A wheel for the second stage of a servo's gear train. Datum: its lower face, z up, mm.

It is driven by a 12-tooth pinion, module 0.3, 20°, shifted out by 0.6, with tips Ø4.52 and roots Ø3.21, on an axis 9.6 away. The ratio should be about 4.3. The wheel passes its torque, 415 N mm at stall, to the pinion that it sits on.

That pinion has ten teeth, module 0.4, 25°, shift 0.2, which run on through the wheel. Over the wheel's length, 1.4, their tips are ground to Ø3.825 (h6); above it the full teeth form a shoulder. The wheel is pressed on from below, and must run true and not slip. Everything is greased and enclosed. Each arm has seven, so plan for 2,100 a year.

On these centres, 2 x 9.6 / 0.3 - 12 = 52 teeth, a ratio of 4.33. The driving pinion is shifted out by 0.6 module, so the wheel goes in by 0.55. That leaves 0.08 mm between tips and roots on both sides. The remaining 0.05 of shift would take up the backlash, so each tooth is thinned by 0.08 mm.

At stall the teeth carry 415 / 7.8 = 53 N over 1.4 mm of width, and the wheel is hardened 420 stainless.

The hole is drilled Ø3.5 and broached to the pinion's ten teeth, out to Ø3.8. Its outer diameter has 0.025 mm of interference on the ground tips, which centres the wheel, and the flanks stop it from slipping. A 0.3 mm chamfer on the upper side leads the teeth in.

Order matters: broach first, then hob the teeth from that hole so that both run true, then harden. The spline is too small to grind afterwards.

The part in build123d (millimetres):

```python
"""Second wheel."""

from math import acos, copysign, cos, pi, radians, sin, tan
from build123d import *

MOUTH = 0.3
STAGES = [  # module, pinion, wheel, pressure angle, then (shift, thinning of every tooth) for the pinion and for the wheel: 266.8 to 1
    (0.3, 11, 54, 20, (0.4, 0.04), (-0.4, 0.04)),
    (0.3, 12, 52, 20, (0.6, 0.01), (-0.55, 0.08)),  # the larger shift leaves the 12-tooth pinion a rim round the pin that it runs on
    (0.4, 10, 38, 25, (0.2, 0.02), (-0.2, 0.02)),
    (0.5, 10, 33, 25, (0.2, 0.02), (-0.2, 0.02))]
PINIONS = [(m, teeth, pressure, *cut) for m, teeth, _, pressure, cut, _ in STAGES]
WHEELS = [(m, teeth, pressure, *cut) for m, _, teeth, pressure, _, cut in STAGES]
TIP_CLEAR = 0.02  # taken off the tips: the first mesh then bears 0.07 of error between its centres, and its fits add up to 0.05
GEARS = [(23.05, 1.2, 5.7, 3.2), (26.8, 1.4, 4.4, 3.8), (28.8, 2, 6.85, 4.75)]  # compound gears: foot, wheel's width, height, seat
SPLINED = {1: (3.5, 3), 2: (4.4, 3.8)}  # second and third gear, whose pinion's teeth run on through the wheel: the wheel's drilled hole, and the pinion's round foot


def discs(plane, points, d):
    with BuildSketch(plane) as sketch:
        with Locations(*points):
            Circle(d / 2)
    return sketch.sketch


def drill(plane, points, d, depth, taper=0):
    """Holes from the plane along its normal, or against it if the depth is negative."""
    extrude(discs(plane, points, d), abs(depth), dir=plane.z_dir * copysign(1, depth), taper=taper, mode=Mode.SUBTRACT)


def mouth(plane, points, d, depth):
    """The 45 degree lead-in of holes, signed as for drill."""
    drill(plane, points, d + 2 * abs(depth), depth, 45)


def level(z):
    return Plane.XY.offset(z)


def flank(m, teeth, pressure, shift, thinner, depth=1):
    """(radius, half the tooth's angle) where the root's round ends, and at the foot, middle and tip of the involute."""
    pressure, pitch = radians(pressure), m * teeth / 2
    base, toe, tip = pitch * cos(pressure), pitch + m * (shift - depth), pitch + m * (shift + depth) - TIP_CLEAR
    half = (m * (pi / 2 + 2 * shift * tan(pressure)) - thinner) / (2 * pitch) + tan(pressure) - pressure
    foot = max(base, toe)
    return [(r, half - tan(a := acos(base / max(r, base))) + a) for r in (toe, foot, (foot + tip) / 2, tip)]


def toothed(m, teeth, pressure, shift, thinner, depth=1, plane=Plane.XY, phase=0):
    """A spur gear's outline, with a tooth on x and fully rounded roots."""
    toe, foot, middle, tip = flank(m, teeth, pressure, shift, thinner, depth)
    root, edges = (toe[0] - m / 4, pi / teeth), []
    for k in range(teeth):
        def at(point, side, tooth=k):
            angle = 2 * pi * (tooth + phase) / teeth + side * point[1]
            return point[0] * cos(angle), point[0] * sin(angle)
        radial = foot[0] - toe[0] > 0.02
        for side in (-1, 1):
            edges += [Edge.make_line(at(toe, side), at(foot, side))] if radial else []
            edges.append(Edge.make_three_point_arc(at(foot if radial else toe, side), at(middle, side), at(tip, side)))
        edges += [Edge.make_line(at(tip, -1), at(tip, 1)), Edge.make_three_point_arc(at(toe, 1), at(root, 1), at(toe, -1, k + 1))]
    return plane * Face(Wire(edges))


def wheel_bore(k):
    """Round, or broached to the pinion's unthinned teeth: tight on their ground tips, and driven by their flanks."""
    with BuildSketch() as sketch:
        Circle(GEARS[k][3] / 2)
        if k in SPLINED:
            add(toothed(*PINIONS[k + 1][:-1], 0), mode=Mode.INTERSECT)
            Circle(SPLINED[k][0] / 2)
    return sketch.sketch


k = 1

_, width, _, seat = GEARS[k]
with BuildPart() as wheel:
    extrude(toothed(*WHEELS[k]), width, dir=(0, 0, 1))
    extrude(wheel_bore(k), width, dir=(0, 0, 1), mode=Mode.SUBTRACT)
    hole = SPLINED[k][0] if k in SPLINED else seat
    mouth(level(width), [(0, 0)], hole, (hole - seat - MOUTH) / 2)

result = wheel.part
```
